A pool robot drains through a pocket in each side when it is lifted. In the pocket hangs a rubber flap, which the pump's suction pulls shut against a window in the pocket's front wall. This part closes the pocket from outside.

Datum: x = 0 midway between the two screws, y up from the track's underside, depth inward from the pocket's flat face.

- The pocket's face is 63 mm wide and reaches up to y = 74. Two bosses for 3.5 mm screws stand above it at x = ±15, y = 77.5.
- A ledge below has its top at y = 16.5.
- The end walls, 2.5 mm thick, are centred on x = ±27.75. Both are open at the face from y = 26 to 62, the rear one 8.8 mm deep and the front one on into the window. The flap needs a seat there, 8 mm wide, along its outer edge.
- Suction: up to 5 kPa in the body, ahead of the window. The pocket itself is open to the pool through its floor.
- One part for both sides of the robot, 200,000 a year, in pool water.

The pocket is open to the pool, so hardly any pressure acts on the plate itself, and two screws at the top only have to keep it in place. A flat PP moulding of 63 x 65 mm and 2.5 mm thick is enough, with three low ribs across the outside against bowing. Its lower edge is at y = 17, just above the ledge.

The flap's seat is open toward the face. A rib on the plate's back, 8.5 mm deep and as thick as the pocket's wall, fills that gap and completes the seat. It is 35.5 mm high in the 36 mm opening.

On the other side of the robot the front wall lies at the other end of the plate. I put the same rib at both ends. One always completes the seat and the other drops into the open rear wall, so left and right share one part that can't be fitted on the wrong side. Inside out it still meets its screws, but the top outer rib then holds it 2.5 mm off the face, the seat is missing, and the two deep ribs stand outside in plain view.

The model, in build123d:

```python
"""Valve plate. Shuts a side pocket; its front rib completes the flap's seat. x = 0 between its screws, y up the robot's side, z outward from the pocket's face, so depth is negative."""

import math
from build123d import *

WALL = 2.5
DRAFT = 0.7
SMALL_CLEAR = 3.9
VALVE_X = (152, 210)
VALVE_SCREWS = [(166, 77.5), (196, 77.5)]
VALVE_WINDOW = (26, 62)
VALVE_RIB = 8.5
VIA = "via"


def outline(corners):
    """A closed wire on XY. A corner is (x, y), (x, y, radius) if it is rounded, or (x, y, VIA) for the middle of an arc."""
    spots = [Vector(*c[:2]) for c in corners]
    runs = []
    for k, corner in enumerate(corners):
        before, here, after = spots[k - 1], spots[k], spots[(k + 1) % len(spots)]
        if len(corner) == 2:
            runs.append([here])
        elif corner[2] == VIA:
            runs.append([before, here, after])
        else:
            u, v = (before - here).normalized(), (after - here).normalized()
            half = math.acos(u.dot(v)) / 2
            reach, rise = corner[2] / math.tan(half), corner[2] / math.sin(half) - corner[2]
            runs.append([here + u * reach, here + (u + v).normalized() * rise, here + v * reach])
    edges = []
    for run, following in zip(runs, runs[1:] + runs[:1]):
        if len(run) == 3:
            edges.append(Edge.make_three_point_arc(*run))
        if (run[-1] - following[0]).length > 1e-5:
            edges.append(Edge.make_line(run[-1], following[0]))
    return Wire(edges)


def prism(corners, z0, z1, draft=DRAFT):
    """The outline, true at z0, drawn to z1 and narrowing on the way (widening with a negative draft)."""
    wire = corners if isinstance(corners, Wire) else outline(corners)
    solid = Solid.extrude(Face(Pos(0, 0, z0) * wire), (0, 0, z1 - z0))
    if not draft:
        return solid
    sides = [f for f in solid.faces() if abs(f.normal_at().Z) < 0.5]
    return solid.draft(sides, Plane((0, 0, z0), z_dir=(0, 0, z1 - z0)), draft)


def rect(x0, x1, y0, y1, r=0):
    return [(x, y, r) if r else (x, y) for x, y in ((x0, y0), (x1, y0), (x1, y1), (x0, y1))]


def pad(x0, x1, y0, y1, z0, z1, r=0, draft=DRAFT):
    return prism(rect(x0, x1, y0, y1, r), z0, z1, draft)


middle, (low, high) = sum(x for x, _ in VALVE_SCREWS) / 2, VALVE_WINDOW
with BuildPart() as plate:
    with BuildSketch():
        with Locations((0, 49.5)):
            RectangleRounded(63, 65, 3)
        with Locations(*((x - middle, z) for x, z in VALVE_SCREWS)):
            Circle(SMALL_CLEAR / 2, mode=Mode.SUBTRACT)
    extrude(amount=WALL)
    with Locations((0, 45)):
        with GridLocations(0, 18, 1, 3):
            add(pad(-28, 28, -0.7, 0.7, WALL, 5))
    with GridLocations(VALVE_X[1] - VALVE_X[0] - WALL, 0, 2, 1):
        add(pad(-WALL / 2, WALL / 2, low + 0.25, high - 0.25, 0, -VALVE_RIB))

result = plate.part
```
